The main shaft of a breaker mechanism, 20 in diameter, is slid from behind into open slots in two frame plates. Once it is in, each slot must be shut so that the shaft can't come back out. One piece a plate, 6,000 a year.

Datum: the shaft's axis. The slot is 20.2 wide, ends in a half round about the axis, and runs out at the plate's rear edge, 40 behind. The plate has two M5 threads, 12 behind the axis, 19 above and 19 below it.

The shaft turns 56 degrees in each operation. Short-circuit forces press it forward, into the slot's end. Only during a closing does the linkage push it rearward, with an estimated 250 N on each plate. The shaft must be removable for repair. Greased, indoors.

The load is small: 250 N, and only for a moment. So this is a simple plate, 20 x 54 and 4 thick, that lies on the frame plate's outer face across the slot.

Its front edge starts 2 behind the axis and has a round mouth of 20.2 diameter. The mouth fits the back of the shaft with 0.1 of play all round, so the shaft turns freely but can't move rearward. Because the mouth is open to the front, the keeper goes on from behind after the shaft is in, with no need to thread it over the shaft's end.

Two 5.5 holes at 19 above and below the axis take M5 screws, and their play lets the fitter set the mouth against the shaft.

DC01 is strong enough. The outline is plain and the same on both sides, so one small blanking die makes all 6,000. Tumbling rounds the edges and zinc protects them.

CAD program (CadQuery, mm):

```python
"""Keeper. It shuts the frame plate's slot behind the pole shaft."""

import cadquery as cq

CLEAR = {3: 3.4, 4: 4.5, 5: 5.5, 6: 6.6, 8: 9, 10: 11}
POLE_AT = (100, 219)
FRAME_T = 4
KEEPER_SCREWS = [(112, 200), (112, 238)]

screws = [(x - POLE_AT[0], y - POLE_AT[1]) for x, y in KEEPER_SCREWS]

piece = (
    cq.Workplane("YZ")
    .center(12, 0)
    .rect(20, 54)
    .extrude(FRAME_T / 2, both=True)
    .edges("|X")
    .fillet(3)
)

bores = (
    cq.Workplane("YZ")
    .circle(20.2 / 2)
    .pushPoints(screws)
    .circle(CLEAR[5] / 2)
    .extrude(FRAME_T, both=True)
)

result = piece.cut(bores)
```
